The wrist of a handling arm has a plastic cover on each side, held by two screws in a round recess. Something must close that recess.

- Recess: 36 mm across at its flat floor, 36.1 mm at the mouth. The cover is curved, so it is 5 mm deep in the middle and about 3 mm at two edges.
- Screws: heads 14 mm either side of the centre, sunk below the floor.
- Drips of coolant must not reach the screws.
- It must stay in when the arm moves fast in any position, yet come out by hand or with a blunt tool, many times over.
- It is seen, as a dark disc on a red cover.
- 300 a year.

A disc that holds by its own squeeze needs no clip, thread or glue, and can be pried out again and again. So I use NBR, which stands coolant and oil, and laser-cut it from sheet, as 300 a year do not need a mould.

It is 37 mm across, 1 mm larger than the recess at its floor. That squeeze keeps it in and presses the edge against the wall all round, which keeps drips from the screws.

It is 6 mm thick. It lies flat on the floor, since the screw heads are sunk, and stands 1 mm proud in the middle and about 3 mm where the cover curves away. That edge is what a finger or a blunt tool takes hold of. Both faces are plain, so it goes in either way round and fits both sides of the wrist.

CAD program (CadQuery, mm):

```python
"""Wrist plug."""

import cadquery as cq

SQUEEZE = 1  # a rubber bush or plug is so much larger than its hole

PLUG_T = 6
PLUG_D = 36

result = cq.Workplane("XY").circle((PLUG_D + SQUEEZE) / 2).extrude(PLUG_T)
```
